A 46 mm hose with air tubes and cables inside runs along the side of a robot's forearm, and this part holds one of its clamps there. The forearm is round, with a radius of 122 mm, and has a flat pad 132 mm above its axis with two M6 threads, 16 mm to each side of the middle across the arm. The clamp has a flat foot of 104 x 30 mm with two screws 82 mm apart. It must stand upright beside the forearm, its middle 112 mm below the pad. When the arm whips round, the hose tugs with up to 100 N. At two for each robot, 1,600 are needed a year.

From the pad to the arm's side is a path round a corner, which a bent strip follows with no welding. I cut it by laser from mild steel, 40 mm wide and 6.35 thick, and bend it twice by 45 degrees. The upright leg then passes 6 mm clear of the forearm.

The thickness serves two needs. The clamp's M6 screws go straight into the strip and find one diameter of thread. And 100 N at the hose, about 141 mm out from the nearer pad screw, makes 14 N m, or 63 MPa beside that screw's hole.

The upright leg has a flat of about 112 mm, so the clamp's 104 mm foot does not ride up on the bend. An inner radius of 8 mm bends this plate without cracks. Two 6.6 mm holes take the pad's screws. All holes are drilled in a jig after bending, so errors of the bends do not shift the clamp.

The part in FreeCAD (millimetres):

```python
"""Hose bracket."""

import math

import FreeCAD as App
import Part
from FreeCAD import Vector

CLEARANCE = {6: 6.6}
CLAMP_SCREWS = 82
THICK = 6.35
WIDE = 40
RADIUS = 8
PATH = [(28, 0), (-76, 0), (-128, -52), (-128, -168)]
CLAMP_Z = -112
X, Y, Z = Vector(1, 0, 0), Vector(0, 1, 0), Vector(0, 0, 1)


def outline(points):
    """A polygon with round corners: (point, radius)."""
    corners = []
    for i, (p, r) in enumerate(points):
        if not r:
            corners.append((p, None, p))
            continue
        u = (points[i - 1][0] - p).normalize()
        v = (points[(i + 1) % len(points)][0] - p).normalize()
        half = u.getAngle(v) / 2
        reach = r / math.tan(half)
        middle = p + (u + v).normalize() * (r / math.sin(half) - r)
        corners.append((p + u * reach, middle, p + v * reach))
    edges = []
    for i, (start, middle, end) in enumerate(corners):
        edges.append(Part.LineSegment(corners[i - 1][2], start).toShape())
        if middle is not None:
            edges.append(Part.Arc(start, middle, end).toShape())
    return Part.Face(Part.Wire(edges))


def bent_strip(path, thick, radius, wide):
    """A strip along x whose inner face follows a path (y, z) that turns only to the left."""
    points = [Vector(-wide / 2, y, z) for y, z in path]
    outs = [(b - a).normalize().cross(X) for a, b in zip(points, points[1:])]
    far = [p + (m + n) * (thick / (1 + m.dot(n))) for p, m, n in zip(points, outs[:1] + outs, outs + outs[-1:])]
    bends = [0, *[1] * (len(path) - 2), 0]
    section = [(p, b * (radius + thick)) for p, b in zip(far, bends)] + [(p, b * radius) for p, b in zip(points, bends)][::-1]
    return outline(section).extrude(X * wide)


bracket = bent_strip(PATH, THICK, RADIUS, WIDE)

holes = [Part.makeCylinder(CLEARANCE[6] / 2, 8, Vector(0, y, THICK), -Z) for y in (-16, 16)]
hose_face = PATH[-1][0] - THICK
for z in (CLAMP_Z - CLAMP_SCREWS / 2, CLAMP_Z + CLAMP_SCREWS / 2):
    holes.append(Part.makeCylinder(6 / 2, 10, Vector(0, hose_face, z), Y))

result = bracket.cut(holes)
Part.show(result)
```
